Rear fuselage shell of a surveillance drone; it holds the tank and hangs under the wing. Datum in mm: x to port, y aft, z up.

- Nose shell: 12 mm spigot at y=-200, where the skin is 210 wide, underside z=255.
- Wing: above z=463, aft of y=27.
- Covers: M3 at x=±92, y=-110 and -25, z=476.
- Two beams 188×24×20, tops z=434, y=68 and 244; two M4 per end, 12 apart.
- Tank 166×400×138, edges R45, centre y=95, underside z=270.
- Engine frame: inside 200 wide, z=257–460, lower corners R50; M4 at y=360 (flanks z=325, 385, 445; below x=±30). Firewall at y=368.
- Avionics mounts: M3, x=±66, y=-150, z=392.
- Pod: M4 on both flanks, z=294, y=-72, 108, 237, 338.
- M20 fittings: port flank, z=440, y=-150 and -22; belly, y=-165.
- Static ports: y=-100, z=400.
- Belly: sensor (45,300), antenna (0,332), vent (0,-110).

Landing puts 1.2 kN through the beams. Rain. 40 yearly.

So many fittings at 40 a year suit sintered PA12: every boss comes free and no mould is needed. The skin is 1.6 mm.

The landing load enters at eight beam screws, 150 N each. Thick pads on the flanks take 8 mm spacers. Over 5 mm of length that is under 4 MPa on the nylon, and the screws clamp metal.

Under each beam a 5 mm frame runs from flank to flank and stiffens the open tub against sideways sway. The same frames are cut to the tank's shape with 1.5 mm of play at its sides, so they cradle it too. They open upward above its middle, which lets the tank in. A 3 mm rib at y=0 and four end stops finish the cradle.

For rain, a coaming 6 mm high rims the opening ahead of the wing, and 4 mm drains pierce the belly. Two of them end in short spouts. A thin bulkhead parts the electrics from the fuel.

The part in CadQuery (millimetres):

```python
"""Aft tub."""

import math
import cadquery as cq

GLUE = 0.1
PLAY = 0.3  # a side, round the M20 fittings
SLEEVE = (4.3, 8, 5)  # aluminium spacer that takes an M4 screw's clamping force through a nylon wall
FUSELAGE = [(-778, 6, 374, 387, 380, 2, 2), (-750, 31, 343, 424, 382, 2, 2), (-700, 59, 311, 473, 387, 2, 2.1), (-650, 78, 289, 508, 392, 2.1, 2.3),
            (-600, 91, 275, 535, 397, 2.2, 2.5), (-500, 103, 261, 568, 400, 2.3, 2.9), (-420, 106, 257, 575, 400, 2.4, 3.1), (-330, 106, 256, 571, 400, 2.5, 3.2),
            (-200, 105, 255, 557, 400, 2.8, 3.3), (-50, 104, 255, 547, 400, 3.2, 3.4), (200, 103, 255, 547, 400, 3.6, 3.6), (310, 102, 255, 545, 400, 3.8, 4),
            (352, 102, 255, 528, 400, 4, 4.4)]
TUB_JOINT_Y = -200
TUB_END_Y = 352
FIREWALL_Y = 368
SEAM_Z, WING_SEAT_Z, DECK = 476, 463, 2.4
TUB_WALL, COVER_WALL = 1.6, 1.2
DECK_HALF, DECK_FRONT_Y, DECK_ROUND = 84, -672, 242  # the opening under the hatches
COAMING = (1.5, 6)
HATCH_SCREW_Y = (-600, -360, -110)
SADDLE_SCREW_Y = -25
STATIC_AT, STATIC_D = (103.5, -100, 400), 14  # a static port in each flank
ROD_Y = 332
SENSOR_AT = (45, 300, 258)  # ground-height sensor under the belly
TANK = (166, 400, 138)
TANK_Y = 95
TANK_Z = 270
TANK_ROUND = 45
CRADLE_Y = 0
FILLER_AT = (0, -22)
TUB_FRAME_T = 5  # under each cross beam a frame runs from flank to flank; it cradles the tank, and holds the fuselage sideways under the wing
CRADLE_PLAY = 1.5  # round the tank
SWITCH_AT = (102, -150, 440)
COUPLING_AT = (102, FILLER_AT[1], 440)
PANEL_D = 20
PANEL_WALL = 6
BULKHEAD_Y, BULKHEAD_Z = -122, 434  # between the electrics and the fuel; the looms pass over it
VENT_Y, DRAIN_Y, DRAIN_D = -110, (-560, -225, -135, -60, 270), 4  # in the belly
SPOUT_Y, SPOUT = (26, 190), (8, 6)
PAYLOAD_Y, PAYLOAD_Z, PAYLOAD_SLANT = (-72, 108, 237, 338), 294, 25  # M4 hard points on both flanks, on which a belly pod hangs; screws blank them
PAYLOAD_SOCKET_Y = -165  # in the belly
TRAY_Z = 402
MOUNT_X = 66
MOUNT_Y = (-492, -150)
MOUNT_H = 10
BEAM, BEAM_TOP, BEAM_SCREW, TUB_BEAM = (24, 20), 434, 6, 188  # cross beams under the wing bolts
WING = [(115, 28, 396), (1155, 28, 356), (1400, 31, 343), (1600, 44, 331), (1800, 70, 316), (1950, 102, 303), (2100, 146, 291)]
BOLT_Y = (68, 244)
FRAME_HALF = 100
FRAME_Z = (257, 460)
FRAME_ROUND = 50
FRAME_SCREW_Y, FRAME_SCREW_Z, FRAME_SCREW_X = 360, (325, 385, 445), 30
FAR = 3000


def block(x0, x1, y0, y1, z0, z1):
    """A box between those limits."""
    corner = (min(x0, x1), min(y0, y1), min(z0, z1))
    return cq.Workplane("XY", origin=corner).box(abs(x1 - x0), abs(y1 - y0), abs(z1 - z0), centered=False)


def peg(a, b, d):
    """A cylinder from a to b."""
    run = cq.Vector(*b) - cq.Vector(*a)
    return cq.Workplane(obj=cq.Solid.makeCylinder(d / 2, run.Length, cq.Vector(*a), run))


def facing(at, way):
    """A point and the way it looks."""
    return cq.Vector(*at), cq.Vector(*way)


def pegs(places, a, b, d):
    """At each place a cylinder, from a to b along the way it looks."""
    return cq.Workplane("XY").newObject([cq.Solid.makeCylinder(d / 2, b - a, at + way * a, way) for at, way in places])


def through(rows, s):
    """The other columns at s, on curves that pass through the rows and never overshoot them."""
    rates = [[(v - u) / (b[0] - a[0]) for u, v in zip(a, b)] for a, b in zip(rows, rows[1:])]
    slopes = [rates[0], *([2 * p * q / (p + q) if p * q > 0 else 0 for p, q in zip(a, b)] for a, b in zip(rates, rates[1:])), rates[-1]]
    k = min(max(sum(r[0] <= s for r in rows) - 1, 0), len(rows) - 2)
    h = rows[k + 1][0] - rows[k][0]
    t = (s - rows[k][0]) / h
    return [(1 + 2 * t) * (1 - t) ** 2 * a + t * (1 - t) ** 2 * h * p + t * t * (3 - 2 * t) * b + t * t * (t - 1) * h * q for a, b, p, q in zip(rows[k], rows[k + 1], slopes[k], slopes[k + 1])][1:]


def spaced(a, b, count):
    return [a + (b - a) * k / (count - 1) for k in range(count)]


def hull_row(rows, y, inset=0):
    """Half width, bottom, top, widest line and fullness of a hull at y, so far inside its skin."""
    row, ahead = through(rows, y), through(rows, y + 1)
    for i, way in enumerate((-1, 1, -1)):
        row[i] += way * inset * math.hypot(1, ahead[i] - row[i])
    return row


def flank(rows, y, z):
    """x of a hull's skin."""
    half, z0, z1, mid, above, below = hull_row(rows, y)
    high, n = (z1 - mid, above) if z > mid else (mid - z0, below)
    return half * (1 - (abs(z - mid) / high) ** n) ** (1 / n)


def hull_section(rows, y, inset, points=32):
    half, z0, z1, mid, above, below = hull_row(rows, y, inset)
    fine = []
    for t in spaced(0, 2 * math.pi, 361):
        high, n = (z1 - mid, above) if math.cos(t) > 0 else (mid - z0, below)
        r = (abs(math.sin(t)) ** n + abs(math.cos(t)) ** n) ** (-1 / n)
        fine.append((half * r * math.sin(t), mid + high * r * math.cos(t)))
    run = [0]
    for a, b in zip(fine, fine[1:]):
        run.append(run[-1] + math.dist(a, b))
    spots = []
    for s in spaced(0, run[-1], points + 1)[:-1]:
        i = sum(length <= s for length in run) - 1
        x, z = (a + (b - a) * (s - run[i]) / (run[i + 1] - run[i]) for a, b in zip(fine[i], fine[i + 1]))
        spots.append(cq.Vector(x, y, z))
    return cq.Wire.assembleEdges([cq.Edge.makeSpline(spots, periodic=True, parameters=list(range(points + 1)))])


def hull(rows, y0, y1, inset=0):
    """A smooth solid along Y from y0 to y1, so far inside the skin."""
    return cq.Workplane(obj=cq.Solid.makeLoft([hull_section(rows, y, inset) for y in spaced(y0, y1, 12)]))


def in_tub(ys):
    return [y for y in ys if TUB_JOINT_Y < y < TUB_END_Y]


def deck_screws(ys):
    return [(side * round(flank(FUSELAGE, y, SEAM_Z) - 8), y, SEAM_Z) for y in ys for side in (1, -1)]


def tub_fittings():
    """Bosses under the deck's inserts and ledges for the tray."""
    fittings = block(-FAR, FAR, -FAR, FAR, SEAM_Z - DECK, FAR)
    for x, y, z in deck_screws(in_tub((*HATCH_SCREW_Y, SADDLE_SCREW_Y))):
        fittings = fittings.union(block(x - math.copysign(5, x), math.copysign(120, x), y - 5, y + 5, z - 9, z))
    for y in in_tub(MOUNT_Y):
        for side in (1, -1):
            fittings = (
                fittings
                .union(block(side * (MOUNT_X - 7), side * 120, y - 7, y + 7, TRAY_Z - MOUNT_H - 7, TRAY_Z - MOUNT_H))
                .union(block(side * (MOUNT_X + 5), side * 120, y - 1, y + 1, TRAY_Z - MOUNT_H - 25, TRAY_Z - MOUNT_H))
            )
    return fittings


def deck_opening(z0, z1, grow=0):
    """The straight aft part of the opening, which is all that reaches this tub."""
    half = DECK_HALF + grow
    return block(-half, half, DECK_FRONT_Y + DECK_ROUND, DECK_FRONT_Y + 3 * DECK_ROUND, z0, z1)


def tub_openings():
    """All above the seam but the coaming, the opening in the deck, the inserts' holes and the drains."""
    holes = (
        block(-FAR, FAR, -FAR, FAR, SEAM_Z, FAR)
        .cut(deck_opening(SEAM_Z, SEAM_Z + COAMING[1], COAMING[0]))
        .union(deck_opening(SEAM_Z - DECK - 3, SEAM_Z + COAMING[1] + 1))
    )
    for x, y, z in deck_screws(in_tub((*HATCH_SCREW_Y, SADDLE_SCREW_Y))):
        holes = holes.union(peg((x, y, z - 10), (x, y, z + 1), 4))
    for y in in_tub(MOUNT_Y):
        for side in (1, -1):
            holes = holes.union(peg((side * MOUNT_X, y, TRAY_Z - MOUNT_H - 8), (side * MOUNT_X, y, TRAY_Z), 4))
    for y in in_tub(DRAIN_Y + SPOUT_Y):
        holes = holes.union(peg((0, y, 0), (0, y, hull_row(FUSELAGE, y)[1] + 5), DRAIN_D))
    return holes


def frame_plug(y0, y1, inset=0):
    """The engine frame's inside, which the aft tub's spigot and the firewall share, from y0 to y1."""
    low, high = FRAME_Z
    half = FRAME_HALF - inset
    return block(-half, half, y0, y1, low + inset, high - inset).edges("|Y and <Z").fillet(FRAME_ROUND - inset)


FRAME_SCREWS = [*(facing((side * FRAME_HALF, FRAME_SCREW_Y, z), (side, 0, 0)) for side in (1, -1) for z in FRAME_SCREW_Z),
                *(facing((side * FRAME_SCREW_X, FRAME_SCREW_Y, FRAME_Z[0]), (0, 0, -1)) for side in (1, -1))]
TUB_BEAM_SEAT = TUB_BEAM / 2 + SLEEVE[2]
TUB_BEAM_SCREWS = [facing((side * TUB_BEAM_SEAT, y + d, BEAM_TOP - BEAM[1] / 2), (side, 0, 0)) for side in (1, -1) for y in BOLT_Y for d in (-BEAM_SCREW, BEAM_SCREW)]
BELLY_Z = FUSELAGE[-1][2]
SLANT = math.radians(PAYLOAD_SLANT)
HARD_POINTS = [facing((side * round(flank(FUSELAGE, y, PAYLOAD_Z) + 0.3, 1), y, PAYLOAD_Z), (side * math.cos(SLANT), 0, -math.sin(SLANT)))
               for side in (1, -1) for y in PAYLOAD_Y]
STATIC_PORTS = [facing((side * STATIC_AT[0], *STATIC_AT[1:]), (side, 0, 0)) for side in (1, -1)]
PAYLOAD_SOCKET = [facing((0, PAYLOAD_SOCKET_Y, BELLY_Z + 1), (0, 0, -1))]


def tank_body(grow=0):
    return (
        cq.Workplane("XY", origin=(0, TANK_Y, TANK_Z + TANK[2] / 2))
        .box(*(size + 2 * grow for size in TANK))
        .edges()
        .fillet(TANK_ROUND + grow)
    )


end = TUB_END_Y

# what stands inside the shell
inside = cq.Workplane("XY")
for y in BOLT_Y:
    inside = inside.union(block(-FAR, FAR, y - TUB_FRAME_T / 2, y + TUB_FRAME_T / 2, 0, BEAM_TOP - BEAM[1] - 1))
inside = inside.cut(block(-TANK[0] / 2 - CRADLE_PLAY, TANK[0] / 2 + CRADLE_PLAY, -FAR, FAR, TANK_Z + TANK[2] / 2, FAR))  # the tank's way in
inside = inside.union(block(-FAR, FAR, CRADLE_Y - 1.5, CRADLE_Y + 1.5, 0, TANK_Z + 70))
for y in (TANK_Y - TANK[1] / 2 - 6, TANK_Y + TANK[1] / 2 - 24):  # end stops
    for x in (-35, 35):
        inside = inside.union(block(x - 1.5, x + 1.5, y, y + 30, 0, TANK_Z + 50))
inside = inside.cut(tank_body(CRADLE_PLAY).translate((0, 0, CRADLE_PLAY)))
inside = inside.union(tub_fittings())
for side in (1, -1):
    for y in BOLT_Y:
        inside = inside.union(block(side * TUB_BEAM / 2, side * 120, y - 20, y + 20, BEAM_TOP - BEAM[1] - 12, BEAM_TOP + 12))
inside = (
    inside
    .union(block(-FAR, FAR, BULKHEAD_Y, BULKHEAD_Y + COVER_WALL, 0, BULKHEAD_Z))
    .union(pegs(HARD_POINTS, -9, 3, 12))
    .union(pegs(STATIC_PORTS, -4, 3, STATIC_D + 4))
    .union(pegs(PAYLOAD_SOCKET, -PANEL_WALL, 3, PANEL_D + 12))
    .union(peg((0, ROD_Y, 0), (0, ROD_Y, BELLY_Z + 8), 30))
    .union(peg((*SENSOR_AT[:2], 0), (*SENSOR_AT[:2], BELLY_Z + 10), 32))
    .union(peg((0, VENT_Y, 0), (0, VENT_Y, BELLY_Z + 12), 10))
)
for x, y, z in (SWITCH_AT, COUPLING_AT):
    inside = inside.union(peg((x - PANEL_WALL, y, z), (120, y, z), PANEL_D + 12))

# the shell, with the spigot for the engine frame and the drain spouts
tub = hull(FUSELAGE, TUB_JOINT_Y, end).union(frame_plug(end - 1, FIREWALL_Y))
for y in SPOUT_Y:
    tub = tub.union(peg((0, y, BELLY_Z - SPOUT[1]), (0, y, BELLY_Z + 1), SPOUT[0]))
tub = tub.cut(hull(FUSELAGE, TUB_JOINT_Y - 1, end - 3, TUB_WALL).cut(inside))

# openings, seats and screw holes
sensor_x, sensor_y, sensor_z = SENSOR_AT
holes = (
    tub_openings()
    .union(block(-FAR, FAR, WING[0][1] - 1, FAR, WING_SEAT_Z, FAR))
    .union(frame_plug(end - 5, end + 25, 9))
    .union(pegs(FRAME_SCREWS, -10, 10, 5))
    .union(pegs(TUB_BEAM_SCREWS, -7, 7, SLEEVE[1] + 2 * GLUE))
    .union(pegs(HARD_POINTS, -7.5, 0, 5))
    .union(pegs(HARD_POINTS, 0, 3, 8.4))
    .union(pegs(STATIC_PORTS, -5, 0, 6 + 2 * GLUE))
    .union(pegs(STATIC_PORTS, 0, 3, STATIC_D + 2 * GLUE))
    .union(pegs(PAYLOAD_SOCKET, -PANEL_WALL - 1, 0, PANEL_D + 2 * PLAY))
    .union(pegs(PAYLOAD_SOCKET, 0, 3, PANEL_D + 7))
    .union(peg((0, ROD_Y, BELLY_Z - 5), (0, ROD_Y, BELLY_Z + 9), 8.4))
    .union(peg((0, ROD_Y, BELLY_Z - 5), (0, ROD_Y, BELLY_Z + 1), 27))
    .union(peg((sensor_x, sensor_y, sensor_z - 1), (sensor_x, sensor_y, sensor_z + 9), 16.2))
    .union(peg((sensor_x, sensor_y, sensor_z - 9), SENSOR_AT, 27))
    .union(peg((0, VENT_Y, 0), (0, VENT_Y, BELLY_Z + 13), 5.2))
)
for x, y, z in (SWITCH_AT, COUPLING_AT):
    holes = (
        holes
        .union(peg((x - PANEL_WALL - 1, y, z), (120, y, z), PANEL_D + 2 * PLAY))
        .union(peg((x, y, z), (120, y, z), PANEL_D + 7))
    )

result = tub.cut(holes)
```
